This base of a bench rack carries ten Petri dishes, 85 to 91 mm across and 4.4 N in all, and holds four polypropylene posts, pushed in by hand, against a 20 N pull and a 5 N knock 160 mm up. Measured from the stack's axis and the top face, the posts stand on the diagonals, dish faces at 47.75 mm radius; each is a T with a curved 17 x 3 mm flange and a spine, 2.8 mm thinning to 2.4 mm, to 10 mm depth, and its foot is 7 mm long, tapers 1° and has a dish-side groove, 5 mm wide, open 3.9 to 6.4 mm down and 0.4 mm deep at 5.3 to 5.9 mm. We need 10,000 a year, within 110 mm square, 14 mm high and 38 g, rinsable with ethanol or bleach, with fingertip access under the lowest dish.

The posts decide this part. Each socket copies the foot with 0.1 mm of play, which alone would let a post lean 0.1 / 7 x 160 = 2.3 mm at the knock's height. Two crush ribs therefore stand 0.1 mm into the foot and press it against the inner wall.

That wall is 1 mm thick and 10 mm wide, with a relief behind and a window below, so it springs while a 0.4 mm bead passes into the groove. Polypropylene bears the brief strain and the cleaning liquids.

Injection moulding suits the volume. The window lets steel from below form the bead's underside without a slide, and it drains the socket.

A 2.5 mm deck over a 2 mm rim and thin ribs saves mass. The four socket bosses stand 0.5 mm proud as feet, so the push of assembly goes straight into the bench. Hollow sides leave a centred 85 mm dish overhanging the deck by 4 mm for a fingertip.

The part in build123d (millimetres):

```python
"""Base, standing on the bench at Z = 0; the brief's top face is at Z = BASE_H."""

import math
from build123d import *

LID_D = 92.5
LID_PLAY = 1.5  # all round, for wider lids and a bowed post
BASE_H = 8
LOBE_AT = 35
LOBE_R = 11.5
WAIST = 40.5
BEVEL_W = 2
BEVEL_H = 2.5
DRAFT = 1
DECK_T = 2.5
RIM_T = 2
RIB_T = 1.4
BOSS_T = 1.4
PAD_H = 0.5  # keeps rim and ribs off the bench
RING_R = 18
CORNER_R = 0.8
COVE_R = 0.4
POSTS = 4
POST_ANGLE = 45
POST_DEPTH = 10
FLANGE_W = 17
FLANGE_T = 3
SPINE_T = 2.8
SPINE_TIP_T = 2.4
ROOT_R = 1.2
FOOT_L = 7
FLOOR_R = 0.25
SOCKET_PLAY = 0.1  # on each size of the foot
CRUSH = 0.1  # how far a crush rib's edge stands into the foot
CRUSH_ANGLE = 45  # round the flange's edge, from the spine's direction
CRUSH_SIDE = 0.6  # of the square whose corner is the rib
BRACE_Y = 6
SPRING_W = 10
SPRING_T = 0.9
RELIEF_W = 2.5
RELIEF_DECK_T = 1.5
WINDOW_X = 2  # behind the dish face
WINDOW_H = 1.8
SHUT_OFF = 5  # draft where steel meets steel
BEAD = 0.4
BEAD_W = 4
BEAD_HOLD = 0.5  # height of the holding ramp
BEAD_LAND = 0.2
BEAD_H = 2
CLEAR_R = LID_D / 2 + LID_PLAY
FLANGE_R = CLEAR_R + FLANGE_T / 2
BEAD_X = (BASE_H - WINDOW_H) * math.tan(math.radians(DRAFT))
OUTWARD = (Align.MIN, Align.CENTER)
POST_PLACES = PolarLocations(CLEAR_R, POSTS, POST_ANGLE).locations


def base_outline(inset=0):
    """Four round lobes, joined by tangent hollow sides."""
    rise = WAIST - LOBE_AT
    side_r = (LOBE_AT**2 + rise**2 - LOBE_R**2) / (2 * (LOBE_R - rise))
    lobe = Vector(LOBE_AT, LOBE_AT)
    blend = lobe + (Vector(WAIST + side_r, 0) - lobe).normalized() * (LOBE_R - inset)
    tip = lobe + lobe.normalized() * (LOBE_R - inset)
    with BuildSketch() as outline:
        with BuildLine():
            side = ThreePointArc((blend.X, -blend.Y), (WAIST - inset, 0), blend)
            corner = ThreePointArc(blend, tip, (blend.Y, blend.X))
            add([arc.rotate(Axis.Z, turn) for turn in (90, 180, 270) for arc in (side, corner)])
        make_face()
    return outline.sketch


def curved_slot(radius, width, thickness):
    """A slot that follows the lids, seen from a post's place."""
    half = math.degrees(math.asin((width - thickness) / 2 / radius))
    with BuildSketch() as slot:
        with BuildLine(mode=Mode.PRIVATE):
            middle = CenterArc((-CLEAR_R, 0), radius, -half, 2 * half)
        SlotArc(middle, thickness)
    return slot.sketch


def post_section():
    """A curved flange with the spine behind it."""
    flange = curved_slot(FLANGE_R, FLANGE_W, FLANGE_T)
    root, tip = SPINE_T / 2, SPINE_TIP_T / 2
    with BuildSketch() as section:
        add(flange)
        with BuildLine():
            flanks = Polyline((POST_DEPTH - tip, tip), (FLANGE_T / 2, root),
                              (FLANGE_T / 2, -root), (POST_DEPTH - tip, -tip))
            TangentArc(flanks @ 1, flanks @ 0, tangent=flanks % 1)
        make_face()
        fillet(section.vertices().sort_by_distance((FLANGE_T, 0, 0))[:2], ROOT_R)
    return section.sketch


def bead_section():
    """A long ramp above lets the foot in; a short one below holds it until it is pulled firmly."""
    with BuildSketch() as section:
        Polygon((0, 0), (BEAD, BEAD_HOLD), (BEAD, BEAD_HOLD + BEAD_LAND), (0, BEAD_H),
                (-BEAD, BEAD_H), (-BEAD, 0), align=None)
    return section.sketch


def crush_ribs():
    """A V behind each edge of the flange, leaning with the foot's taper."""
    edge_y = (FLANGE_W - FLANGE_T) / 2
    edge = Pos(math.sqrt(FLANGE_R**2 - edge_y**2) - CLEAR_R, edge_y, BASE_H)
    crest = edge * Rot(Z=CRUSH_ANGLE) * Pos(FLANGE_T / 2 - CRUSH, 0)
    with BuildPart() as ribs:
        with BuildSketch(Plane(crest)):
            RegularPolygon(CRUSH_SIDE / math.sqrt(2), 4, align=OUTWARD)
        extrude(amount=-FOOT_L - FLOOR_R, dir=Plane(crest * Rot(Y=DRAFT)).z_dir)
        mirror(about=Plane.XZ)
    return ribs.part


def socket_bosses():
    boss = offset(post_section(), BOSS_T)
    return [place * boss for place in POST_PLACES]


def base_room():
    """The hollow under the deck, between rim, ribs and socket bosses."""
    outline, bosses = base_outline(RIM_T), socket_bosses()
    relief = curved_slot(CLEAR_R - SPRING_T - RELIEF_W / 2, SPRING_W, RELIEF_W)
    with BuildPart() as room:
        with BuildSketch(Plane.XY.offset(PAD_H)):
            add(outline)

            # A ring rib with a spoke to each side and two braces to each socket
            Circle(RING_R + RIB_T / 2, mode=Mode.SUBTRACT)
            with PolarLocations(CLEAR_R / 2, POSTS):
                Rectangle(CLEAR_R, RIB_T, mode=Mode.SUBTRACT)
            with PolarLocations(CLEAR_R / 2, POSTS, POST_ANGLE), GridLocations(0, 2 * BRACE_Y, 1, 2):
                Rectangle(CLEAR_R, RIB_T, mode=Mode.SUBTRACT)

            # Socket bosses, each tied into the rim at its three ends
            add(bosses, mode=Mode.SUBTRACT)
            with Locations(POST_PLACES):
                Rectangle(FLANGE_T + BOSS_T, 2 * FLANGE_W, align=OUTWARD, mode=Mode.SUBTRACT)
                Rectangle(LOBE_R, SPINE_T + 2 * BOSS_T, align=OUTWARD, mode=Mode.SUBTRACT)
            Circle(RING_R - RIB_T / 2)
        extrude(amount=BASE_H - DECK_T - PAD_H, taper=DRAFT)
        fillet(room.edges().filter_by(Plane.XY, reverse=True), CORNER_R)
        fillet(room.edges().group_by(Axis.Z)[-1], COVE_R)

        # A relief behind each socket's inner wall lets it spring
        with BuildSketch(Plane.XY.offset(PAD_H)):
            with Locations(POST_PLACES):
                add(relief)
        extrude(amount=BASE_H - RELIEF_DECK_T - PAD_H, taper=DRAFT)
        fillet(room.edges().group_by(Axis.Z)[-1], COVE_R)

        # A window under that wall frees it from the floor and drains the socket
        with BuildPart() as windows:
            with BuildSketch():
                with Locations(POST_PLACES), Locations((WINDOW_X, 0)):
                    Rectangle(WINDOW_X + SPRING_T + RELIEF_W, SPRING_W, align=(Align.MAX, Align.CENTER))
            extrude(amount=WINDOW_H, taper=SHUT_OFF)
            fillet(windows.edges().group_by(Axis.Z)[-1], CORNER_R)
    return room.part


outline, bosses, room, bead = base_outline(), socket_bosses(), base_room(), bead_section()
socket, ribs = Pos(SOCKET_PLAY / 2, 0) * offset(post_section(), SOCKET_PLAY / 2), crush_ribs()
with BuildPart() as base:
    with BuildSketch(Plane.XY.offset(PAD_H)):
        add(outline)
    extrude(amount=BASE_H - PAD_H, taper=DRAFT)
    deck = base.faces().sort_by(Axis.Z)[-1]
    chamfer(deck.edges(), BEVEL_W, BEVEL_H, reference=deck)

    # The rack stands on the four bosses
    with BuildSketch(Plane.XY.offset(PAD_H)):
        add(bosses)
    extrude(amount=-PAD_H, taper=SHUT_OFF)
    add(room, mode=Mode.SUBTRACT)

    # Tapered sockets that meet the dish face of each foot and clear the rest
    with BuildPart(mode=Mode.SUBTRACT) as sockets:
        with BuildSketch(Plane.XY.offset(BASE_H)):
            with Locations(POST_PLACES):
                add(socket)
        extrude(amount=-FOOT_L, taper=DRAFT)
        fillet(sockets.edges().group_by(Axis.Z)[0], FLOOR_R)

    # Two crush ribs centre each foot and press it against the inner wall
    with Locations(POST_PLACES):
        add(ribs)

    # A bead along the lower edge of each inner wall
    with BuildSketch(*[Plane(place * Plane.XZ.location) for place in POST_PLACES]):
        with Locations((BEAD_X, WINDOW_H)):
            add(bead)
    extrude(amount=BEAD_W / 2, both=True)

result = base.part
```
